Between factory and machine, a servo motor's encoder socket must be kept free of dust and knocks, with something that a fitter pulls off by hand and throws away. The socket is a rectangular tower, 6.4 x 9.4 mm and 4.7 mm high, on a flange of 17 x 18.4 mm; two screw heads and two open threads lie in the flange beside it, up to 8.7 mm from the middle. The cap must stay on through transport, and go on by hand despite small differences between sockets. It sees no load beyond that, and 50,000 are needed a year.

It is used once, so it should be one small moulding with no loose features. PP is cheap, and soft enough to stretch over the tower and come off again.

A close fit all round would be either tight or loose as sockets vary. I leave at least 0.25 mm a side and let four ribs do the gripping, one in the middle of each wall. They overlap the tower by about 0.07 mm near the mouth and 0.15 mm at the top, and a ribbed wall bends where a full one would have to stretch. Each rib is relieved at its mouth so that the cap finds its way on.

The outside follows the ribs with shallow grooves, which keeps the wall near 0.8 mm. A brim of 17 x 18 mm covers the open threads. Alone it would give fingers no edge to pull: it ends flush with the flange on two sides and 0.2 mm short of it on the other two, so no finger gets under it. The cap therefore has a tab in the middle of one 18 mm side, 8 mm wide and standing 3 mm out past the flange. Three degrees of draft let it drop off the core.

CAD program (CadQuery, mm):

```python
"""Shipping cap. Origin: the underside of its brim."""

import math
import cadquery as cq

TOWER = (6.4, 9.4, 4.7)
CAP_T, CAP_FLANGE, CAP_R, CAP_PLAY, CAP_DRAFT, CAP_RIB, CAP_GRIP = 0.8, (17, 18), 3.5, 0.25, 3, 1, 0.15
CAP_LEAD_IN = (0.5, 0.9)  # at the mouth of each rib
CAP_TAB, CAP_TAB_R = (8, 3), 1  # the pull tab's width, and how far it stands out past the socket's flange


def cap_form(wall):
    """The tower that the cap is drawn over (wall 0), or its outside. Four grooves become the ribs that grip the socket."""
    high, lean = TOWER[2] + 0.1, math.tan(math.radians(CAP_DRAFT))
    half = [side / 2 + CAP_PLAY + wall + high * lean for side in TOWER[:2]]
    foot = cq.Sketch().rect(2 * half[0], 2 * half[1]).vertices().fillet(1.2 + wall)
    form = (
        cq.Workplane("XY")
        .placeSketch(foot)
        .extrude(high + wall, taper=CAP_DRAFT)
        .faces(">Z")
        .edges()
        .fillet(0.3 + wall)
    )

    radius, lead = CAP_RIB / 2 + CAP_T - wall - 0.1, 0 if wall else CAP_LEAD_IN[0]
    rib = (
        cq.Workplane("XZ")
        .polyline([(0, 0), (radius - lead, 0), (radius + 0.02, CAP_LEAD_IN[1]), (radius + 0.12, high + 1), (0, high + 1)])
        .close()
        .revolve(360, (0, 0, 0), (0, 1, 0))
    )
    x, y = [side / 2 + CAP_RIB / 2 + CAP_T - CAP_GRIP for side in TOWER[:2]]
    for place in ((x, 0, 0), (0, y, 0), (-x, 0, 0), (0, -y, 0)):
        form = form.cut(rib.translate(place))
    return form


brim = cq.Workplane("XY").box(*CAP_FLANGE, CAP_T, centered=(True, True, False)).edges("|Z").fillet(CAP_R)
tab = (
    cq.Workplane("XY", origin=(CAP_FLANGE[0] / 2, 0, 0))  # half of this lies in the brim
    .box(2 * CAP_TAB[1], CAP_TAB[0], CAP_T, centered=(True, True, False))
    .edges("|Z")
    .fillet(CAP_TAB_R)
)

result = brim.union(tab).union(cap_form(CAP_T)).cut(cap_form(0))
```
